The waist of a robot is driven through a pinion and a large gear on the hollow input sleeve of a reducer. Please design the large gear.

Heights are from the sleeve's end face. The sleeve has a 70 mm bore and 110 mm outside diameter, with six M6 threads on a 94 mm circle. The pinion has 25 teeth, module 2, 20°, at 108 mm centres, and its teeth stand from 4 to 21 mm. A 70 × 90 × 10 mm ball bearing, whose inner ring sits on the gear, lies from 22 to 32 mm. The housing's roof is at 21 mm outside the bearing, and the chamber is 190 mm across. A fixed tube, 60 mm outside, passes through the middle.

The pinion gives 7.2 N m, and 21.5 N m for seconds; the gear turns at up to 980 rpm in grease. We can't grind teeth. Yearly need: 400.

The centre distance settles the teeth: 2 × 108/2 − 25 = 83. The peak tooth load is 21.5/0.025 = 860 N. On a 15 mm face that is roughly 860/(15 × 2 × 0.43) = 67 MPa at the root, which is light. I choose 16MnCr5 and case-harden it for wear, and leave the flanks as hobbed.

A 4 mm spigot centres the gear in the sleeve, and a seat of 70.01 mm at the other end carries the bearing. These two are ground after hardening, so that the gear runs true. The collar below the teeth and the hub above them are smaller than the tooth root, so the hob runs out freely.

The teeth stand from 4 to 19 mm, at least 2 mm under the roof. The six M6 heads are sunk 7 mm into the face for the same reason. The 62 mm bore clears the fixed tube by 1 mm all round.

CAD program (CadQuery, mm):

```python
"""Centre gear. The sleeve's end face, from which the brief counts heights, is at h = 178 here."""

import math
import cadquery as cq

CLEARANCE = {3: 3.4, 4: 4.5, 5: 5.5, 6: 6.6, 8: 9, 10: 11, 12: 13.5, 16: 18}
CAP_HEAD = {3: 5.5, 4: 7, 5: 8.5, 6: 10, 8: 13, 10: 16, 12: 18, 16: 24}
PLAY = 0.04  # comes off every spigot
LEAD_IN = 0.5

J1_MODULE = 2
J1_TEETH = (25, 83)


def polar(r, angle):
    return r * math.cos(math.radians(angle)), r * math.sin(math.radians(angle))


def flank(module, teeth, r, backlash):
    """Half the angle that a 20 degree involute tooth takes at radius r."""
    pitch, involute = module * teeth / 2, lambda a: math.tan(a) - a
    base = pitch * math.cos(math.radians(20))
    return math.degrees((math.pi * module / 2 - backlash) / (2 * pitch) + involute(math.radians(20)) - involute(math.acos(min(base / r, 1))))


def backlash(module):
    return 0.04 * module


def spur_gaps(module, teeth, h0, h1):
    """The gaps of a spur gear; a tooth stands on +x."""
    radii = [module * (teeth / 2 + k) for k in (-1.25, -0.7, 0, 1.15)]
    low, high = [[polar(r, 180 / teeth + way * (180 / teeth - flank(module, teeth, r, backlash(module)))) for r in radii] for way in (-1, 1)]
    gap = (
        cq.Workplane("XY", origin=(0, 0, h0))
        .moveTo(*low[1])
        .lineTo(*low[0])
        .lineTo(*high[0])
        .lineTo(*high[1])
        .threePointArc(high[2], high[3])
        .lineTo(*low[3])
        .threePointArc(low[2], low[1])
        .close()
        .extrude(h1 - h0)
        .val()
    )
    return cq.Workplane("XY").polarArray(0, 0, 360, teeth).eachpoint(lambda loc: gap.moved(loc))


# The section as (r, h), up the outside and down the inside, its outer corners chamfered
spigot = (70 - PLAY) / 2
seat = 70.01 / 2
bore = 62 / 2
contour = [
    (spigot - LEAD_IN, 174), (spigot, 174 + LEAD_IN),
    (spigot, 178),
    (55 - LEAD_IN, 178), (55, 178 + LEAD_IN),
    (55, 182),
    (85 - LEAD_IN, 182), (85, 182 + LEAD_IN),
    (85, 197 - LEAD_IN), (85 - LEAD_IN, 197),
    (38, 197),
    (38, 200 - LEAD_IN), (38 - LEAD_IN, 200),
    (seat, 200),
    (seat, 209 - LEAD_IN), (seat - LEAD_IN, 209),
    (bore + LEAD_IN, 209), (bore, 209 - LEAD_IN),
    (bore, 174 + LEAD_IN), (bore + LEAD_IN, 174),
]

gear = cq.Workplane("XZ").polyline(contour).close().revolve(360, (0, 0), (0, 1))
gear = gear.cut(spur_gaps(J1_MODULE, J1_TEETH[1], 182, 197))

# Clearance holes, with a counterbore over the head's seat
gear = (
    gear.copyWorkplane(cq.Workplane("XY", origin=(0, 0, 197)))
    .polarArray(94 / 2, 0, 360, 6)
    .cboreHole(CLEARANCE[6], CAP_HEAD[6] + 1, 7)
)

result = gear
```
